Body for a hand valve that admits ethanol vapour to a vacuum chamber at 0.1 mbar; 30 a year.

Datum: port axis z = 0, stem axis x = 0. Two 6.35 mm tubes enter in line along x, ending at ±11.8, under standard 7/16-20 twin-ferrule nuts. From above comes an M15 x 1 bonnet, threaded down to z = 5.5. It presses a 13.8 mm ring onto the body at z = 3.5, metal to metal, with 2.5 kN; an O-ring 10 x 1 seals under it, round a 10 mm spigot 0.7 deep.

The plug is an 8 mm hexagon whose shoulder lands on the body at z = -1 and lifts 1.5. Its nose carries an O-ring, 3 x 1.5, centred at z = -1.7, and ends at z = -3.5. Hand force on the shoulder is 200 N in use, and about 1 kN when the knob is forced. The tube at -x leads to the chamber and must open under the seat; the other brings the vapour and opens above it.

Both tubes lie on one axis, yet one must arrive under the seat. So the port to the chamber, 3.3 mm, is drilled through the tube socket at 21° downward and meets the 3.5 mm seat hole about 5.8 mm below the port axis. The other port runs straight into the 10 mm chamber above the seat.

The seat is a 90° cone, which centres the plug's O-ring. A counterbore, 7.1 x 0.6 mm, gives the squeezed ring room to bulge, and the flat round it stops the plug's shoulder, so the hand can't crush the ring.

Under the bonnet, a seat 12.6 mm wide and 0.75 mm deep squeezes the 1 mm O-ring by a quarter before metal meets metal.

The body is 316L for ethanol and vacuum. It starts as flat bar: the threaded ends are turned, then the 19 mm boss, ledge and seat are milled in line. The block is 22 mm square, with 2.3 mm left under the seat hole. One side has a shallow 1.5 mm dimple, the only outward sign of which end is which: seen from that side, with the boss up, the port to the chamber is on the right.

The part in build123d (millimetres):

```python
"""Side valve body."""

from math import isclose, radians, tan
from build123d import *

LEAD_IN = 0.5
TUBE_SOCKET = 6.4
FIT_THREAD = 11.11
FIT_END, CONE_START, CONE_ANGLE = 7.8, 5.2, 20
VALVE_BLOCK, VALVE_TOP, VALVE_BOSS_D, VALVE_BOSS_TOP = 22, 8, 19, 9.5
VALVE_BOTTOM = -VALVE_BLOCK / 2
DIMPLE_D, DIMPLE_DEPTH, DIMPLE_Z = 1.5, 0.1, 0
VALVE_REACH = 11.8
SEAT_Z, SEAT_D, SEAT_RELIEF, ORIFICE, VALVE_ROOM_D, LEDGE_Z = -1, 7.1, 0.6, 3.5, 10, 3.5
INLET_D, INLET_DROP, INLET_ANGLE, SEAT_HOLE_END, OUTLET_END = 3.3, 1.3, 21, -7.6, 4.4
NECK_THREAD = 15
NECK_PITCH = 1
GASKET_SEAT_D = 12.6
GASKET_SEAT_DEPTH = 0.75
WELD_RING_T = 2
BONNET_Z = LEDGE_Z + WELD_RING_T
NECK_THREAD_Z = BONNET_Z - 0.5
X, Y, Z = Vector(1, 0, 0), Vector(0, 1, 0), Vector(0, 0, 1)
ON_FACE = (Align.CENTER, Align.CENTER, Align.MIN)
DRILL_POINT = 0.3  # height of a 118 degree point, in diameters


def outline(plane, *corners):
    """A face through corners (u, v), or (u, v, radius) for a rounded one."""
    with BuildSketch(plane) as sketch:
        Polygon(*[c[:2] for c in corners], align=None)
        for u, v, radius in [c for c in corners if len(c) == 3]:
            fillet(sketch.vertices().sort_by_distance((u, v, 0))[0], radius)
    return sketch.sketch


def half_section(*corners):
    """The (r, z) section of a turned piece."""
    return outline(Plane.XZ, *corners)


def bar(d, z0, z1, edge=0):
    """A round length along z, with both edges broken."""
    with BuildPart() as p:
        with Locations((0, 0, z0)):
            Cylinder(d / 2, z1 - z0, align=ON_FACE)
        if edge:
            chamfer(p.edges().filter_by(GeomType.CIRCLE), edge)
    return p.part


def toward(at, way, x=None):
    """The place whose z axis starts at a point and runs along a direction."""
    return Location(Plane(origin=at, z_dir=way, x_dir=x))


def drilled(at, way, d, depth, tap=0, tap_depth=0):
    """What a drill takes out, point included, and a tap after it."""
    mouth = [(tap / 2, 0), (tap / 2, tap_depth), (d / 2, tap_depth)] if tap else [(d / 2, 0)]
    with BuildPart() as p:
        revolve(half_section((0, 0), *mouth, (d / 2, depth), (0, depth + DRILL_POINT * d)), Axis.Z)
    return toward(at, way) * p.part


def bored(at, way, d, depth):
    """A hole with a flat end, or one that goes through."""
    return toward(at, way) * bar(d, 0, depth)


def rims(piece, *circles):
    """The round edges about z at each (diameter, height)."""
    return [edge for edge in piece.edges().filter_by(GeomType.CIRCLE) for d, z in circles
            if isclose(2 * edge.radius, d) and edge.arc_center == Z * z]


def fitting_end(at, way, root):
    """The threaded end of a fitting round a tube's end; root: where it leaves the body."""
    r = FIT_THREAD / 2
    with BuildPart() as p:
        revolve(half_section((0, root), (r - 0.85, root), (r - 0.85, root + 2), (r, root + 2.85), (r, FIT_END - 0.8),
                             (r - 0.8, FIT_END), (0, FIT_END)), Axis.Z)
    return toward(at, way) * p.part


def fitting_socket(at, way):
    """The tube's socket and the ferrule's cone."""
    r = TUBE_SOCKET / 2
    with BuildPart() as p:
        revolve(half_section((0, 0), (r, 0), (r, CONE_START), (r + (FIT_END - CONE_START) * tan(radians(CONE_ANGLE)), FIT_END),
                             (0, FIT_END)), Axis.Z)
    return toward(at, way) * p.part


# INLET names the port under the seat, by which the vapour leaves for the chamber
INLET_WAY = X.rotate(Axis.Y, INLET_ANGLE)
INLET_AT, INLET_L = Vector(-VALVE_REACH, 0, -INLET_DROP) - INLET_WAY, VALVE_REACH / INLET_WAY.X + 1


def valve_blank(bottom, rise):
    """A block with a tube fitting at each end and a boss on top; rise: how much taller it is than the side valve's."""
    with BuildPart() as p:
        with Locations((0, 0, bottom)):
            Box(VALVE_BLOCK, VALVE_BLOCK, VALVE_TOP + rise - bottom, align=ON_FACE)
        add(bar(VALVE_BOSS_D, VALVE_TOP + rise, VALVE_BOSS_TOP + rise))
        for way in (X, -X):
            add(fitting_end(way * VALVE_REACH, way, VALVE_BLOCK / 2 - VALVE_REACH))
            add(fitting_socket(way * VALVE_REACH, way), mode=Mode.SUBTRACT)
    return p.part


def valve_body(rise):
    """The port at -x slants down under the seat, a 90 degree cone; the port at +x opens above it.
    A counterbore at the cone's mouth gives the squeezed ring room to bulge."""
    top = VALVE_BOSS_TOP + rise
    with BuildPart() as p:
        add(valve_blank(VALVE_BOTTOM, rise))
        chamfer(rims(p, (VALVE_BOSS_D, top)), LEAD_IN)
        for d, z in ((NECK_THREAD, NECK_THREAD_Z + rise), (NECK_THREAD - NECK_PITCH, LEDGE_Z + rise),
                     (GASKET_SEAT_D, LEDGE_Z + rise - GASKET_SEAT_DEPTH), (VALVE_ROOM_D, SEAT_Z)):
            add(bar(d, z, top), mode=Mode.SUBTRACT)
        add(drilled((0, 0, SEAT_Z), -Z, ORIFICE, SEAT_Z - SEAT_HOLE_END), mode=Mode.SUBTRACT)
        revolve(half_section((0, SEAT_Z - SEAT_D / 2), (SEAT_D / 2, SEAT_Z), (0, SEAT_Z)), Axis.Z, mode=Mode.SUBTRACT)
        add(bar(SEAT_D, SEAT_Z - SEAT_RELIEF, SEAT_Z), mode=Mode.SUBTRACT)
        add(drilled(INLET_AT, INLET_WAY, INLET_D, INLET_L), mode=Mode.SUBTRACT)
        add(bored(X * VALVE_REACH, -X, ORIFICE, VALVE_REACH - OUTLET_END), mode=Mode.SUBTRACT)
    return p.part


with BuildPart() as p:
    add(valve_body(0))
    add(drilled((0, VALVE_BLOCK / 2, DIMPLE_Z), -Y, DIMPLE_D, DIMPLE_DEPTH), mode=Mode.SUBTRACT)

result = p.part
```
